This is the black panel across the robot's upper chest. It fills an opening in the white chest cover, which is 3 mm thick. Heights are from the floor. Seen from the front, the opening is 220 mm wide with 14 mm lower corners and runs from 985 up to the cover's top at 1,103. Above 1,040 it also wraps round both sides. The panel must lie flush with the cover and be fixed from behind it. It takes a light bar, an oval of 96 x 13 mm centred at 1,091, with a lamp fixed behind it, and a window of 160 x 28 mm with 10 mm corners, centred at 1,052. The surface curves round and leans back. Nothing loads it. 50 a year, painted to match other black parts.

A panel that is flush in front, steps back behind its neighbour and wraps round two sides would need an awkward mould, and 50 a year don't pay for one. Printed in nylon powder, the step costs nothing; the face is then filled and painted black. The body is 6 mm deep and follows the chest's surface, with a 0.6 mm gap to the cover for paint and forming error. Along the lower edge and the lower sides, a lap 2.85 mm thick reaches 8 mm behind the cover; that is where the adhesive goes, and it sets the face flush. The openings for light bar and window are 0.2 mm larger all round than the pieces that go in them.

The part in build123d (millimetres):

```python
"""Chest panel."""

import functools
import math
from build123d import *

CUT, KEEP = Mode.SUBTRACT, Mode.INTERSECT
WALL = 3
BOND = 0.15  # adhesive between covers
SEAM = 0.3
DRAFT, DEEP_DRAFT = 0.035, 0.052  # 2 degrees at the parting of formed covers, 3 on the deep ones
BASE = ((15, 205, 276, 362, 2.7, 3.7), (70, 212, 284, 375, 2.7, 3.7), (140, 213, 271, 375, 2.7, 3.7),
        (210, 207, 242, 357, 2.6, 3.6), (270, 196, 210, 321, 2.4, 3.2), (320, 179, 180, 272, 2.2, 2.8))
TORSO = ((340, 187, 177, 175, 2.1, 2.1), (420, 177, 163, 172, 2.1, 2.1), (520, 171, 160, 170, 2.1, 2.1),
         (620, 175, 184, 169, 2.1, 2.2), (740, 183, 221, 163, 2.1, 2.3), (860, 181, 216, 148, 2.3, 2.4),
         (980, 167, 178, 131, 2.8, 2.6), (1060, 149, 147, 114, 3.2, 2.8), (1110, 130, 131, 98, 3.4, 3))
HEAD_HALF = ((55, 83, 102, 96, 2.2, 2.2), (105, 71, 88, 82, 2.2, 2.2), (131, 60, 73, 69, 2.2, 2.2), (154, 43, 48, 46, 2.1, 2.1))
HEAD = (*((-r[0], *r[1:]) for r in HEAD_HALF[::-1]), (0, 87, 107, 101, 2.2, 2.2), *HEAD_HALF)  # rows run from ear to ear
CHEST_TOP = 1103
PANEL_HALF, PANEL_Z = 110, 985
SLIT, SLIT_Z, WINDOW, WINDOW_Z = (96, 13), 1091, (160, 28), 1052


def outline(corners):
    """A face through corners (x, y) or (x, y, radius)."""
    runs = []
    for before, corner, after in zip(corners[-1:] + corners[:-1], corners, corners[1:] + corners[:1]):
        p = Vector(*corner[:2])
        a, b = (Vector(*before[:2]) - p).normalized(), (Vector(*after[:2]) - p).normalized()
        half, r = math.radians(a.get_angle(b)) / 2, corner[2] if len(corner) > 2 else 0
        runs.append((p + a * (r / math.tan(half)), p + (a + b).normalized() * (r / math.sin(half) - r), p + b * (r / math.tan(half))) if r else (p,))
    edges = []
    for run, following in zip(runs, runs[1:] + runs[:1]):
        edges += [Edge.make_three_point_arc(*run)] if len(run) > 1 else []
        edges += [Edge.make_line(run[-1], following[0])] if (run[-1] - following[0]).length > 1e-6 else []
    return facing_up(Face(Wire(edges)))


def facing_up(face):
    return face if face.normal_at().Z > 0 else -face


def oblong(w, h, r=0, x=0, y=0):
    return outline([(x + u * w / 2, y + v * h / 2, r) for u, v in ((1, -1), (1, 1), (-1, 1), (-1, -1))])


def oval(a, b, y=0):
    return Face(Wire([Edge.make_ellipse(a, b, Plane((0, y, 0)))]))


def prism(face, low, high, plane=Plane.XY):
    return Solid.extrude(plane.offset(low) * face, plane.z_dir * (high - low))


def pad(face, low, high, plane=Plane.XY, mode=Mode.ADD):
    add(prism(face, low, high, plane), mode=mode)


@functools.cache
def curvatures(rows):
    zs, out = [r[0] for r in rows], []
    for column in zip(*(r[1:] for r in rows)):
        m, u = [0.0] * len(zs), [0.0] * len(zs)
        for i in range(1, len(zs) - 1):
            share = (zs[i] - zs[i - 1]) / (zs[i + 1] - zs[i - 1])
            pivot = share * m[i - 1] + 2
            kink = (column[i + 1] - column[i]) / (zs[i + 1] - zs[i]) - (column[i] - column[i - 1]) / (zs[i] - zs[i - 1])
            m[i], u[i] = (share - 1) / pivot, (6 * kink / (zs[i + 1] - zs[i - 1]) - share * u[i - 1]) / pivot
        for i in range(len(zs) - 2, -1, -1):
            m[i] = m[i] * m[i + 1] + u[i]
        out.append(m)
    return out


def row_at(rows, z):
    """The sizes between the rows, on a cubic spline."""
    k = max(0, min(len(rows) - 2, sum(r[0] <= z for r in rows) - 1))
    h = rows[k + 1][0] - rows[k][0]
    t = (z - rows[k][0]) / h
    return [(1 - t) * p + t * q + (((1 - t) ** 3 - 1 + t) * m[k] + (t ** 3 - t) * m[k + 1]) * h * h / 6 for p, q, m in zip(rows[k][1:], rows[k + 1][1:], curvatures(rows))]


def round_about(half, depth, fullness, turn):
    s, c = math.sin(math.radians(turn)), math.cos(math.radians(turn))
    r = (abs(s) ** fullness + abs(c) ** fullness) ** (-1 / fullness)
    return half * r * s, -depth * r * c


def spot(rows, z, turn):
    half, front, back, full_front, full_back = row_at(rows, z)
    x, y = round_about(half, *((front, full_front) if math.cos(math.radians(turn)) > 0 else (back, full_back)), turn)
    return Vector(x * (1 - (DEEP_DRAFT if rows is BASE and y > 0 else DRAFT) * abs(y) / half), y, z)


def normal(rows, z, turn):
    return (spot(rows, z, turn + 0.1) - spot(rows, z, turn - 0.1)).cross(spot(rows, z + 0.1, turn) - spot(rows, z - 0.1, turn)).normalized()


def skin(rows, z, turn, inset=0):
    """The point at that height and angle, so deep under the skin."""
    n = normal(rows, z, turn)
    return spot(rows, z, turn) - Vector(n.X, n.Y) * (inset / (n.X ** 2 + n.Y ** 2))


def steps(low, high, most, least=3):
    count = max(least, math.ceil(abs(high - low) / most))
    return [low + (high - low) * k / count for k in range(count + 1)]


def curve(points):
    return Edge.make_spline(points, parameters=list(range(len(points))))


FRONT_HALF, REAR_HALF = (-90, 90), (90, 270)


def rim(rows, z, turns, inset):
    points = [skin(rows, z, turn, inset) for turn in steps(*turns, 7.5, 4)]
    if turns in (FRONT_HALF, REAR_HALF):
        for k in (0, -1):
            points[k] = Vector(points[k].X, SEAM * (1 if turns == REAR_HALF else -1), z)
    return points


@functools.cache
def layer(rows, low, high, turns, outer, inner=None):
    """What lies between two depths under the skin, from one angle to another; without an inner depth, all of it."""
    sections = []
    for z in steps(low, high, 15 if rows == HEAD else 28):
        a = rim(rows, z, turns, outer)
        if inner is None:
            sections.append(Wire([curve(a), Edge.make_line(a[-1], a[0])]))
        else:
            b = rim(rows, z, turns, inner)[::-1]
            sections.append(Wire([curve(a), Edge.make_line(a[-1], b[0]), curve(b), Edge.make_line(b[-1], a[0])]))
    return Solid.make_loft(sections)


def trim(from_face=(), from_side=()):
    """Cuts openings right through: along y, then along x."""
    for face in from_face:
        pad(face, -450, 450, Plane.XZ, CUT)
    for face in from_side:
        pad(face, -300, 300, Plane.YZ, CUT)


def panel_face(grow):
    return oblong(2 * (PANEL_HALF + grow), 160, 14, 0, PANEL_Z - grow + 80)


def panel_side(grow):
    return outline([(-200, 1040), (-134 + grow, 1040), (-108 + grow, 1094 - grow, 40), (-74 + grow, 1107 - grow), (-74 + grow, 1125), (-200, 1125)])


def slit(grow):
    return oval(SLIT[0] / 2 + grow, SLIT[1] / 2 + grow, SLIT_Z)


def window(grow):
    return oblong(WINDOW[0] + 2 * grow, WINDOW[1] + 2 * grow, 10 + grow, 0, WINDOW_Z)


with BuildPart() as part:
    add(layer(TORSO, PANEL_Z - 12, CHEST_TOP, (-70, 70), 0, WALL + 3))
    seen = prism(panel_face(-0.6), 0, 300, Plane.XZ) + prism(panel_side(-0.6), -200, 200, Plane.YZ)
    add(seen + prism(oblong(2 * PANEL_HALF + 16, 70, 14, 0, PANEL_Z + 27), 0, 300, Plane.XZ), mode=KEEP)
    add(layer(TORSO, PANEL_Z - 20, CHEST_TOP + 4, (-75, 75), -2, WALL + BOND) - seen, mode=CUT)  # leaves a lap behind the chest
    trim([slit(0.2), window(0.2)])

result = part.part
```
